- Tyre for the right rear wheel of a 15 kg robot mower, which climbs 30 degree slopes on wet grass.
- 30,000 a year.
- The axle stands 88 mm above the ground. Z runs outward from the hub's inner face.
- Rim: a sleeve of 82.7 mm radius at Z 4.5, falling to 82.15 at Z 56, with a lip inboard of Z 4.5.
- Outboard, an inner sleeve of 58.2 mm radius ends at Z 80. It has 12 keys, about 1.6 wide, out to a 61 mm radius. Supports at Z 78.2 and a clamp ring at Z 80 hold what lies between them.
- No air valve and no glue.
- Drive: 5 N m peak, both ways. Load up to 150 N.
- The left and right rear wheels together must not push the mower sideways.

At peak torque the tread pushes with 5 / 0.088 = 57 N, so grip matters more than strength. Natural rubber grips well and stretches over the rim, and pressing suits a hollow ring with lugs.

The carcass is 2.3 mm thick and open on the inner side, which lets the core out and the rim in. Its inside is about 0.65 mm smaller in radius than the rim's sleeve, so it sits tight without air or glue. On the outer side it turns in to a bead with a 117.2 mm hole. The 2.3 mm bead is squeezed to 1.8 between supports and ring, and twelve notches take the keys, so it can't creep round.

Two rows of twelve lugs stand 4 mm high and bring the radius to 88 mm. All slant the same way, so each bites gradually, but the tread also pushes slightly sideways. This tyre therefore has the opposite hand to the left wheel's, and the two pushes cancel.

The model, in CadQuery:

```python
"""Right tyre."""

import math
import cadquery as cq

WHEEL_R = 88
TYRE_MIDDLE, TYRE_WALL, LUGS, LUG_H = 44, 2.3, 12, 4
BEAD_D = 117.2
BEAD_KEYS, BEAD_KEY_R = 12, 61  # ribs of the rim drive it through notches in the bead
SIDES = (1, -1)  # outer row of lugs, inner row


def revolved(corners):
    """A half section (radius, z[, corner radius]) revolved about Z; its first corner is sharp."""
    spots = [cq.Vector(c[0], c[1]) for c in corners]
    profile = cq.Workplane("XZ").moveTo(spots[0].x, spots[0].y)
    for k, corner in enumerate(corners[1:], 1):
        tip = spots[k]
        if len(corner) < 3:
            profile = profile.lineTo(tip.x, tip.y)
            continue
        u, v = (tip - spots[k - 1]).normalized(), (spots[(k + 1) % len(spots)] - tip).normalized()
        radius, turn = corner[2], u.getAngle(v)
        leg = radius * math.tan(turn / 2)
        start, end = tip - u * leg, tip + v * leg
        middle = tip + (v - u).normalized() * (radius * (1 / math.cos(turn / 2) - 1))
        profile = profile.lineTo(start.x, start.y).threePointArc((middle.x, middle.y), (end.x, end.y))
    return profile.close().revolve(360, (0, 0, 0), (0, 1, 0))


def tyre_section(grow=0, start=4.5):
    """The carcass, from its open inner side over the crown to its outer bead."""
    r, mid = WHEEL_R - LUG_H, TYRE_MIDDLE
    return [
        (50, start),
        (r + grow + 0.35 + (4.5 - start) / 96, start),
        (r + grow - 0.25, 2 * mid - 26, 60),
        (78 + grow, 2 * mid - 2 + grow, 7 + grow),
        (66 - grow / 2, 2 * mid - 3.5 + grow, 3),
        (62 - grow / 2, 80 + grow),
        (50, 80 + grow),
    ]


def bead_hole():
    """The hole in the tyre's bead, with its notches."""
    x0, x1 = 55, BEAD_KEY_R + 0.2
    notches = (
        cq.Workplane("XY", origin=(0, 0, 70))
        .polarArray((x0 + x1) / 2, 0, 360, BEAD_KEYS)
        .rect(x1 - x0, 1.8)
        .extrude(10)
    )
    return cq.Workplane("XY").circle(BEAD_D / 2).extrude(80).union(notches)


def make_left_tyre():
    """A hollow carcass with two rows of slanted lugs."""
    envelope = revolved([(50, 4.5), (85, 4.5), (WHEEL_R, 22, 60), (WHEEL_R, 62, 60), (81, 88, 7), (50, 88)])
    lug = (
        cq.Workplane("YZ", origin=(72, 0, 0))
        .rect(13, 58)
        .extrude(18, taper=9)
        .rotate((0, 0, 0), (1, 0, 0), 42)
    )
    tyre = revolved(tyre_section())
    for s in SIDES:
        row = lug.translate((0, 0, TYRE_MIDDLE + s * 18))
        for k in range(LUGS):
            angle = (180 + 360 * k) / LUGS + s * 7.5
            tyre = tyre.union(row.rotate((0, 0, 0), (0, 0, 1), angle))
    return (
        tyre.intersect(envelope)
        .cut(revolved(tyre_section(-TYRE_WALL, 0)))
        .cut(bead_hole())
    )


result = make_left_tyre().mirror("YZ")
```
